On top of the robot's head sits a depth camera that needs a housing, 150 a year, smooth and without visible screws. Heights count from the head's seam; y is negative to the front, from the neck's axis.

The head's crown is about 106 mm high in the middle and 94 mm at 79 mm to each side. Three screw seats rise from it to 140 mm, at (±55, −28) and (0, 24), reached from inside the head. A cable comes up at (0, −12).

The camera body is 100 × 22 × 20 mm, centred at y = −60 and 134 mm high. Its ears have screw holes at x = ±57 and hang from seats at 144 mm. Three lenses, 16 mm across and 38 mm apart, end at y = −76. A separate faceplate, 137 mm wide, from 103.5 to 168 mm high, is let 2 mm into the front.

Hands will knock it.

Five screw bosses inside a smooth, thin skin call for injection moulding, even at 150 a year; formed sheet would need every boss glued in. ABS takes paint and thread-forming screws.

The shell is 3 mm thick, 158 mm wide at the lenses, with a domed top that reaches 173 mm above the seam. Its walls widen downward by 1.1°, so it leaves the mould upward. The lower edge follows the head's crown 0.4 mm above it, so the pod rests on its three seats and never rocks on the skin.

All bosses hang from the roof and take 2.9 mm screws from below: three end at 140 mm for the head, two at 144 mm for the camera. No screw shows.

The front is 4 mm thick, which leaves 2 mm behind the faceplate's recess. A slot 20 mm high passes the 16 mm lenses. Recess and slot face forward, across the mould's opening, so a slide forms them. Inner edges under the crown have 1.5 mm radii.

The part in CadQuery (millimetres):

```python
"""Camera pod."""

import math
import cadquery as cq

SIDES = (-1, 1)
PILOT = {2.9: 2.3}  # pilot holes of thread-forming screws
WALL = 3  # plastic covers
CORNER_R = WALL / 2  # inside corners of the mouldings
DRAFT = 1.1  # of formed and moulded covers


def pairs(x, *ys):
    """Places left and right of the middle."""
    return [(side * x, y) for y in ys for side in SIDES]


def tan(angle):
    return math.tan(math.radians(angle))


FLANK_X = 130
HEAD_ROWS = [(-109, 96, 78, 2.8, 0), (-105, 106, 85, 2.8, -0.5), (-98, 114.5, 91, 2.75, -1), (-90, 121, 96, 2.7, -1.5), (-78, 127, 100.5, 2.65, -2),
             (-55, 132.5, 106, 2.6, -2.5), (-12, 135, 109, 2.6, -2.5), (30, 132, 106.5, 2.6, -2.5), (62, 120, 97, 2.55, -2.5), (86, 99, 80, 2.5, -2.5),
             (103, 70, 57, 2.4, -2.5), (113, 36, 29, 2.2, -2.5), (116, 8, 7, 2, -2.5)]
FLANK_DRAFT = 0.7
POD_HALF, POD_FRONT, POD_BACK, POD_TOP, POD_FRONT_R, POD_CROWN, POD_EDGE_R = 79, -82, 42, 173, 300, 246, 3
POD_SCREWS = pairs(55, -28) + [(0, 24)]
POD_SEAT = 140
FACEPLATE_HALF, FACEPLATE_TOP, FACEPLATE_LOW, FACEPLATE_T = 68.5, (168, 159), (110, 103.5), 2  # heights in the middle and at the ends
FACEPLATE_BULGE = 2
LENS_Z = 134
LENS_PITCH = 38
LENS_D = 14
CAMERA_Y = -60
CAMERA_EAR = 57
CAMERA_SEAT = LENS_Z + 10


def smooth(rows, count, sizes=3):
    """Rows at even steps, on curves that pass through the given ones and never overshoot them."""
    steps = [math.dist(a[:sizes], b[:sizes]) for a, b in zip(rows, rows[1:])]
    run = [0]
    for step in steps:
        run.append(run[-1] + step)
    rates = [[(v - u) / h for u, v in zip(a, b)] for a, b, h in zip(rows, rows[1:], steps)]
    slopes = [rates[0], *([2 * p * q / (p + q) if p * q > 0 else 0 for p, q in zip(a, b)] for a, b in zip(rates, rates[1:])), rates[-1]]
    out = []
    for i in range(count):
        s = run[-1] * i / (count - 1)
        k = min(sum(r <= s for r in run), len(steps)) - 1
        h, t = steps[k], (s - run[k]) / steps[k]
        out.append([(1 + 2 * t) * (1 - t) ** 2 * a + t * (1 - t) ** 2 * h * p + t * t * (3 - 2 * t) * b + t * t * (t - 1) * h * q
                    for a, b, p, q in zip(rows[k], rows[k + 1], slopes[k], slopes[k + 1])])
    return out


def on_oval(n, turn):
    """A point of the unit oval of fullness n: 2 is a circle, 3 is full."""
    c, s = math.cos(turn), math.sin(turn)
    r = (abs(c) ** n + abs(s) ** n) ** (-1 / n)
    return r * c, r * s


def oval(a, b, n, y, z, count=24):
    """An upright oval with its middle at (0, y, z)."""
    points = [cq.Vector(a * u, y, z + b * v) for u, v in (on_oval(n, math.pi / 2 + 2 * math.pi * k / count) for k in range(count))]
    return cq.Wire.assembleEdges([cq.Edge.makeSpline(points, periodic=True, parameters=list(range(count + 1)))])


def head_body(wall=0):
    """The upper half. Its ovals have their middle a little beyond the seam, for draft."""
    shrink, sections = 1 - wall / HEAD_ROWS[-1][0], []
    for y, a, b, n, z in smooth(HEAD_ROWS, 26):
        crown = (b + z) * (1 - wall / 109)
        sections.append(oval(a * (1 - wall / 135), 1.09 * crown, n, y * shrink, -0.09 * crown))
    top = 120
    flanks = (  # flat flanks, and a flat floor
        cq.Workplane("XZ")
        .polyline(pairs(FLANK_X - wall, 0) + pairs(FLANK_X - wall - top * tan(FLANK_DRAFT), top)[::-1])
        .close()
        .extrude(150, both=True)
    )
    return cq.Workplane(obj=cq.Solid.makeLoft(sections)).intersect(flanks)


def pod_body(wall=0):
    """Its sizes hold at the lenses; it widens downward by its draft."""
    low = 70
    flare = (LENS_Z - low) * tan(DRAFT)
    half, front, back = POD_HALF + flare - wall, POD_FRONT - flare + wall * 4 / 3, POD_BACK + flare - wall
    sag = POD_FRONT_R - math.sqrt(POD_FRONT_R ** 2 - half ** 2)
    plan = (
        cq.Sketch()
        .arc((-half, front + sag), (0.0, front), (half, front + sag))
        .segment((half, front + sag), (half, back))
        .segment((half, back), (-half, back))
        .segment((-half, back), (-half, front + sag))
        .assemble()
        .vertices("<Y").fillet(10 - wall)
        .reset()
        .vertices(">Y").fillet(51 - wall)
        .reset()
    )
    crown = cq.Workplane("YZ", origin=(0, POD_FRONT + 12, POD_TOP - POD_CROWN)).sphere(POD_CROWN - wall)
    return (
        cq.Workplane("XY", origin=(0, 0, low))
        .placeSketch(plan)
        .extrude(120, taper=DRAFT)
        .intersect(crown)
        .faces("%SPHERE").edges()
        .fillet(POD_EDGE_R + (CORNER_R - POD_EDGE_R) * wall / WALL)
    )


def behind_front(depth):
    """All that lies deeper than this under the pod's front."""
    return cq.Workplane(obj=cq.Solid.makeCone(
        POD_FRONT_R - depth + 60 * tan(DRAFT), POD_FRONT_R - depth - 60 * tan(DRAFT), 120,
        cq.Vector(0, POD_FRONT + POD_FRONT_R, LENS_Z - 60)))


def faceplate_blank(depth):
    """The faceplate's outline, from the given depth under the pod's front outward."""
    half = FACEPLATE_HALF - FACEPLATE_BULGE
    (top, top_end), (low, low_end) = FACEPLATE_TOP, FACEPLATE_LOW
    middle = (top_end + low_end) / 2
    outline = (
        cq.Sketch()
        .arc((-half, top_end), (0, top), (half, top_end))
        .arc((half, top_end), (FACEPLATE_HALF, middle), (half, low_end))
        .arc((half, low_end), (0, low), (-half, low_end))
        .arc((-half, low_end), (-FACEPLATE_HALF, middle), (-half, top_end))
        .assemble()
        .vertices().fillet(10)
        .reset()
    )
    return cq.Workplane("XZ", origin=(0, -60, 0)).placeSketch(outline).extrude(60).cut(behind_front(depth))


def pod_front_cuts():
    """The faceplate's recess, and the lenses' slot behind it."""
    slot = cq.Workplane("XZ", origin=(0, -70, LENS_Z)).slot2D(2 * LENS_PITCH + LENS_D + 6, LENS_D + 6).extrude(20)
    return faceplate_blank(FACEPLATE_T).union(slot)


POD_GAP = 0.4  # over the head

bosses = [*[(x, y, POD_SEAT) for x, y in POD_SCREWS], *[(side * CAMERA_EAR, CAMERA_Y, CAMERA_SEAT) for side in SIDES]]
boss = (
    cq.Workplane(obj=cq.Solid.makeCone(3, 3 + 40 * tan(DRAFT), 40))
    .cut(cq.Workplane("XY").circle(PILOT[2.9] / 2).extrude(40))
)
room = pod_body(WALL)
for place in bosses:
    room = room.cut(boss.translate(place))
pod = pod_body().cut(room).cut(head_body(-POD_GAP)).cut(pod_front_cuts())

result = pod
```
